A robot arm has to stand 81.3 mm above the steel top plate of its cart, and nothing between them may give. Datum: the plate's upper face and the arm's first axis, angles from the cart's front.

Below: the plate is 10 mm thick, with four 9 mm holes on a 124 mm circle at 0°, 90°, 180° and 270°, and a 70 mm cable hole in the middle. Above: the arm's foot is 149 mm across and 8 mm thick, with four 8.5 mm holes on a 132 mm circle, the first at 45°. Two 8.02 mm dowel holes lie on the same circle at 90° and 270°. A round cover also stands on your piece, on a ring from 150 to 158 mm diameter. The deck's opening round it is 163 mm.

The arm weighs about 18 kg and tilts its foot with up to 150 Nm. 60 a year.

Stiffness and two parallel faces are the whole task, so a plain thick ring does it. It is turned from thick aluminium 6061 tube, which keeps waste low, then drilled and tapped from both ends.

The outside is 160 mm: enough for the cover's ring, and 1.5 mm clear of the deck. The 90 mm bore leaves the cable hole free. That makes a wall of 35 mm, in which both bolt circles have at least 9 mm of metal beside their threads.

All eight threads are M8, 20 mm deep. At 81.3 mm height those from above and below cannot meet. The tilting moment pulls on the lower screws with about 150 Nm / 124 mm = 1.2 kN, little for an M8. Two holes of 7.98 mm, 12 mm deep, hold the dowels by a press fit, so that the arm returns to its place after removal.

The model, in FreeCAD:

```python
"""Arm seat."""

import math

import FreeCAD as App
import Part
from FreeCAD import Vector

SHOULDER_HEIGHT = 89.2
AXIS_Z = 67.5
BASE_HEIGHT = SHOULDER_HEIGHT - AXIS_Z
BASE_CIRCLE = 132
BASE_DOWEL = 8
BASE_DOWEL_R = 66
COUPLING_Z = 892
MOUNT_Z = COUPLING_Z - BASE_HEIGHT
SEAT_D = 160
SEAT_BORE = 90
TOP_PLATE = (779, 10)
SEAT_SCREW_R = 62
PITCH = {2: 0.4, 3: 0.5, 4: 0.7, 5: 0.8, 6: 1, 8: 1.25, 12: 1.75}


def broken(points):
    """A closed outline of (r, z) corners; a third number is that corner's chamfer."""
    out = []
    for before, here, after in zip([points[-1], *points], points, [*points[1:], points[0]]):
        for other in (before, after) if len(here) > 2 else (None,):
            step = here[2] / math.dist(here[:2], other[:2]) if other else 0
            out.append(tuple(round(here[i] + step * ((other or here)[i] - here[i]), 4) for i in (0, 1)))
    return out


def half_section(points):
    """The sketch that is revolved about z."""
    corners = [Vector(r, 0, z) for r, z in broken(points)]
    return Part.Face(Part.makePolygon(corners + corners[:1]))


def polar(r, angle):
    return r * math.cos(math.radians(angle)), r * math.sin(math.radians(angle))


def circle_of(r, count, start=None):
    """Evenly spaced (x, y), by default half a pitch off the x axis."""
    return [polar(r, (180 / count if start is None else start) + 360 * k / count) for k in range(count)]


def at_height(shape, points, z):
    return [shape.translated(Vector(x, y, z)) for x, y in points]


def tapped_hole(d, depth):
    """A blind thread from z = 0 down, and its core hole two pitches deeper."""
    core, end = (d - PITCH[d]) / 2, depth + 2 * PITCH[d]
    section = half_section([(0, 0), (d / 2, 0), (d / 2, -depth), (core, -depth), (core, -end), (0, -end - core * 0.364)])
    return section.revolve(Vector(0, 0, 0), Vector(0, 0, 1), 360)


def rod(d, z0, z1):
    return Part.makeCylinder(d / 2, z1 - z0, Vector(0, 0, z0))


BASE_BOLTS, BASE_DOWELS = circle_of(BASE_CIRCLE / 2, 4), circle_of(BASE_DOWEL_R, 2)
SEAT_HOLES = circle_of(SEAT_SCREW_R, 4, 0)
SEAT_HEIGHT = MOUNT_Z - sum(TOP_PLATE)


def arm_seat_profile():
    return [(SEAT_BORE / 2, 0, 1), (SEAT_D / 2, 0, 1), (SEAT_D / 2, SEAT_HEIGHT, 0.5), (SEAT_BORE / 2, SEAT_HEIGHT, 1)]


part = half_section(arm_seat_profile()).revolve(Vector(0, 0, 0), Vector(0, 0, 1), 360)
hole = tapped_hole(8, 20)
flipped_hole = hole.rotated(Vector(0, 0, 0), Vector(1, 0, 0), 180)
part = part.cut(at_height(hole, BASE_BOLTS, SEAT_HEIGHT) + at_height(flipped_hole, SEAT_HOLES, 0))
part = part.cut(at_height(rod(BASE_DOWEL - 0.02, -12, 0), BASE_DOWELS, SEAT_HEIGHT))

result = part
Part.show(result)
```
